- Running surface for the piston of a small air-cooled four-stroke, 4,800 rpm, splash oil.
- Heights are from the crankshaft's axis.
- Piston: rings for a 65 mm bore, stroke 48. The lowest ring's underside comes down to 69; the crown rises to 130.
- Above: the cylinder head's joint at 130.5. A copper ring, 66 inside and 70 outside, seals the gas there and needs metal under its whole width.
- Below: crank weights sweep up to 44.
- Around: the barrel of a die-cast aluminium crankcase, 79 outside, which must keep at least 3.5 mm of metal and carry the heat away.
- Peak gas pressure 3.6 MPa.
- 30,000 a year.

Piston rings would soon wear bare die-cast aluminium, so the bore is cast iron. I turn the liner from spun tube and have the crankcase cast round it. That gives close contact for the heat without a press fit.

The outside is 70 mm, which puts iron under the whole copper ring and leaves a 2.5 mm wall. Even without help from the aluminium, the hoop stress is 3.6 x 32.5 / 2.5 = 47 MPa.

Nine ribs, 3 mm high and 0.7 mm proud, lock it lengthwise in the casting. Over them 3.8 mm of aluminium remains. The liner runs from 52 to 130.5 mm: 8 mm clear of the crank weights, and well below the lowest ring.

It goes into the die with 0.5 mm of stock in the bore and on the rim. Boring and honing to 65 mm follow in the crankcase, so any distortion from casting is cut away. A 0.3 mm chamfer finishes the top.

CAD program (build123d, mm):

```python
"""Cylinder liner."""

import math
from build123d import *

PLANES = {"X": Plane.YZ, "Y": Plane.XZ, "Z": Plane.XY}  # a sketch across X is drawn in (y, z), across Y in (x, z), across Z in (x, y)
BORE, STROKE, ROD_L = 65, 48, 84
THROW = STROKE / 2
CROWN = 22
PIN_Z = THROW + ROD_L
DECK_Z = PIN_Z + CROWN + 0.5
LINER_D = 70
LINER_Z = 52
LINER_RIBS, LINER_RIB = range(66, 125, 7), (71.4, 3)  # they key it in the barrel: diameter, height


def outline(corners, r=0):
    """A sketch through corners (u, v) or (u, v, radius); r rounds those that name no radius."""
    spots, ends, edges = [Vector(c[0], c[1]) for c in corners], [], []
    for k, (here, corner) in enumerate(zip(spots, corners)):
        radius = corner[2] if len(corner) > 2 else r
        if radius <= 0:
            ends.append((here, None, here))
            continue
        back, on = (spots[k - 1] - here).normalized(), (spots[(k + 1) % len(spots)] - here).normalized()
        half = math.acos(back.dot(on)) / 2
        leg = radius / math.tan(half)
        ends.append((here + back * leg, here + (back + on).normalized() * (radius / math.sin(half) - radius), here + on * leg))
    for k, (start, middle, end) in enumerate(ends):
        if (start - ends[k - 1][2]).length > 1e-6:
            edges.append(Edge.make_line(ends[k - 1][2], start))
        if middle is not None:
            edges.append(Edge.make_three_point_arc(start, middle, end))
    return Face(Wire(edges))


def spun(profile, axis="Z", at=(0, 0)):
    """A profile (radius, place along the axis[, corner radius]) revolved about the axis through at."""
    flat = outline([(c[0], -c[1] if axis == "Y" else c[1], *c[2:]) for c in profile])
    return PLANES[axis] * (Pos(*at) * Solid.revolve(Plane.XZ * flat, 360, Axis.Z))


def turned(profile, axis="Z", spots=((0, 0),)):
    add([spun(profile, axis, at) for at in spots])


def liner_profiles(stock=0):
    """Outside and bore, from the lower end: finished, or with the stock that it has when it is cast in."""
    r, (crest, high), bore, top = LINER_D / 2, LINER_RIB, BORE / 2 - stock, DECK_Z + stock
    ribs = [corner for z in LINER_RIBS for corner in ((r, z), (crest / 2, z), (crest / 2, z + high), (r, z + high))]
    return [(r, LINER_Z), *ribs, (r, top)], [(bore, LINER_Z), *([(bore, top)] if stock else [(bore, top - 0.3), (bore + 0.3, top)])]


stock = 0

outside, bore = liner_profiles(stock)
with BuildPart() as p:
    turned(outside + bore[::-1])

result = p.part
```
